This is the central carrier of a driven belt pulley, 20,000 a year; heights count from the gearbox shaft's shoulder, on which it stands, and the shaft has a 29 mm shank to 35 mm, a DIN 5480 W 25 x 1.25 x 18 spline from 41 to 81 mm, and a nut whose 29 mm washer seats at 121.5 mm with 93 N m. An aluminium sheave must be fixed to it for good between 1 and 21 mm, within 65 mm across, and brings 75 N m; a 56 mm spacer ring rests at 21 mm, and above it a sleeve with greased 40 mm bushes and lip seals slides and turns up to 119 mm. Four loose 6.97 mm pins stand out radially at 75 mm, 90° apart, each loaded with up to 1,370 N at 22.3 mm radius, and a 40 x 1.75 circlip with its top at 127 mm holds a 1,010 N spring.

The sheave is cast round a foot of 56 x 21 mm. Two grooves 2.5 mm deep stop it rocking, and four notches 2 mm deep take the torque at about 55 MPa on the aluminium.

A 56 mm bar would weigh 2.5 kg for a part of under 0.9 kg, so the post is forged in C45. It is induction hardened where the bushes run and ground to 39.96 mm, with a 2 mm relief beside the foot for the wheel.

The pin holes are 6 mm deep. The pins then press on their walls with about 290 MPa at the worst point; 4 mm deep, it would be about 630 MPa. They stay blind, with 1.5 mm left over the spline's root, so grease cannot reach the bore.

A 30 mm bore clears the shank, and a 26 mm bore beyond the spline lets the broach through. The 31 mm mouth takes the washer, which rests on a flat only 1 mm wide; that seat is to be tested. Chamfers at the end and at the circlip groove ease the seals over.

The model, in CadQuery:

```python
"""Post."""

import math
import cadquery as cq

ANCHOR_D, ANCHOR_L = 56, 21
RING_AT, RING_W, RING_DEPTH = 3.5, 3.5, 2.5  # two grooves hold the casting against rocking
KEY_W, KEY_DEPTH = 6, 2  # four notches between them take the torque
SPACER_T = 1  # sets the belt's slack
NOSE_L = 31  # the sleeve's foot under the middle plane of the belt's groove
MID = ANCHOR_L + SPACER_T + NOSE_L  # that plane above the post's foot
EDGE = 0.5  # chamfer of turned edges
POST_D, POST_L = 40, MID + 77
JOURNAL_D = POST_D - 0.04  # f7 in the bushes
MOUTH_D, MOUTH_DEPTH, BORE_D = 31, 8.5, 26
ENTRY_D = 30  # clears the gearbox shaft's shank
RELIEF_W, RELIEF_D = 2, POST_D - 0.4  # run-out of the grinding wheel
SPLINE_D, SPLINE_MODULE, SPLINES, SPLINE_PLAY = 25, 1.25, 18, 0.06  # DIN 5480 N 25 x 1.25 x 18 x 9H
SPLINE_BORE = SPLINE_D - 2 * SPLINE_MODULE
SPLINE_Z, SPLINE_TOP, SPLINE_LEAD = MID - 12, MID + 28, 2
GROOVE_D, GROOVE_W, GROOVE_TOP = 37.5, 1.85, POST_L - 3  # DIN 471, 40 x 1.75
NOSE_LEAD, GROOVE_LEAD = 1, 0.3  # chamfers that the seals pass
SLEEVE_Z = MID - NOSE_L
STROKE = 20
SLOT_Z = NOSE_L + 2
PINS = 4
PIN_D = 7
PIN_DEPTH = 6
PIN_SINK_D = 8
PIN_Z = SLEEVE_Z + SLOT_Z + STROKE
ANCHOR_RINGS = RING_AT, ANCHOR_L - RING_AT - RING_W
POST_MOUTH = [(MOUTH_D / 2, POST_L, EDGE), (MOUTH_D / 2, POST_L - MOUTH_DEPTH, -1), (BORE_D / 2, POST_L - MOUTH_DEPTH, EDGE),
              (BORE_D / 2, SPLINE_TOP + SPLINE_LEAD), (SPLINE_BORE / 2, SPLINE_TOP)]
POST_ENTRY = [(ENTRY_D / 2, 0, EDGE), (ENTRY_D / 2, SPLINE_Z - 2 * SPLINE_LEAD), (SPLINE_BORE / 2, SPLINE_Z)]


def turned(outline):
    """Revolves an outline about z."""
    section = cq.Sketch().polygon([p[:2] for p in outline + outline[:1]])
    for r, z, size in (p for p in outline if len(p) == 3):
        section.reset().vertices(cq.selectors.NearestToPointSelector((r, z, 0)))
        section = section.chamfer(size) if size > 0 else section.fillet(-size)
    return cq.Workplane("XZ").placeSketch(section.reset()).revolve(360, (0, 0, 0), (0, 1, 0))


def groove(outer, root, z, wide, *edge):
    """Corners of a square groove, going up."""
    return [(outer / 2, z, *edge), (root / 2, z), (root / 2, z + wide), (outer / 2, z + wide, *edge)]


def anchor():
    rings = [corner for z in ANCHOR_RINGS for corner in groove(ANCHOR_D, ANCHOR_D - 2 * RING_DEPTH, z, RING_W, EDGE)]
    inner = ENTRY_D / 2 + 1
    foot = turned([(inner, 0), (ANCHOR_D / 2, 0, EDGE), *rings, (ANCHOR_D / 2, ANCHOR_L), (inner, ANCHOR_L)])
    keys = (
        cq.Workplane("XY", origin=(0, 0, ANCHOR_L / 2))
        .polarArray(ANCHOR_D / 2, 0, 360, PINS)
        .box(2 * KEY_DEPTH, KEY_W, ANCHOR_L - 2 * RING_AT - RING_W)
    )
    return foot.cut(keys)


def spline_flanks():
    """Five points on each involute flank, in turn round the bore; 30 degrees pressure angle."""
    pitch_d, angle = SPLINES * SPLINE_MODULE, math.radians(30)
    space = math.pi * SPLINE_MODULE / 2 + (SPLINE_D - pitch_d - 1.1 * SPLINE_MODULE) * math.tan(angle) + SPLINE_PLAY
    involute = lambda a: math.tan(a) - a
    half = lambda d: space / pitch_d + involute(angle) - involute(math.acos(pitch_d * math.cos(angle) / d))
    polar = lambda d, a: (d / 2 * math.cos(a), d / 2 * math.sin(a))
    rising = [SPLINE_BORE + step * (SPLINE_D - SPLINE_BORE) / 4 for step in range(5)]
    return [[polar(d, 2 * math.pi * k / SPLINES + side * half(d)) for d in rising[::-side]] for k in range(SPLINES) for side in (-1, 1)]


flanks, clip = spline_flanks(), groove(JOURNAL_D, GROOVE_D, GROOVE_TOP - GROOVE_W, GROOVE_W)
post = anchor().union(
    turned([(RELIEF_D / 2, 0), *groove(JOURNAL_D, RELIEF_D, ANCHOR_L, RELIEF_W)[2:], (*clip[0], GROOVE_LEAD), *clip[1:],
            (JOURNAL_D / 2, POST_L, NOSE_LEAD), *POST_MOUTH, *POST_ENTRY[::-1]])
)

spline = cq.Workplane("XY").moveTo(*flanks[0][0])
for flank, following in zip(flanks, flanks[1:] + flanks[:1]):
    spline = spline.threePointArc(flank[2], flank[4]).lineTo(*following[0])
post = post.cut(spline.close().extrude(POST_L))

for k in range(PINS):
    a = 2 * math.pi * k / PINS
    x, y = math.cos(a), math.sin(a)
    seat = cq.Plane(origin=(POST_D / 2 * x, POST_D / 2 * y, PIN_Z), xDir=(0, 0, 1), normal=(x, y, 0))
    post = post.copyWorkplane(cq.Workplane(seat)).cskHole(PIN_D, PIN_SINK_D, 90, PIN_DEPTH)

result = post
```
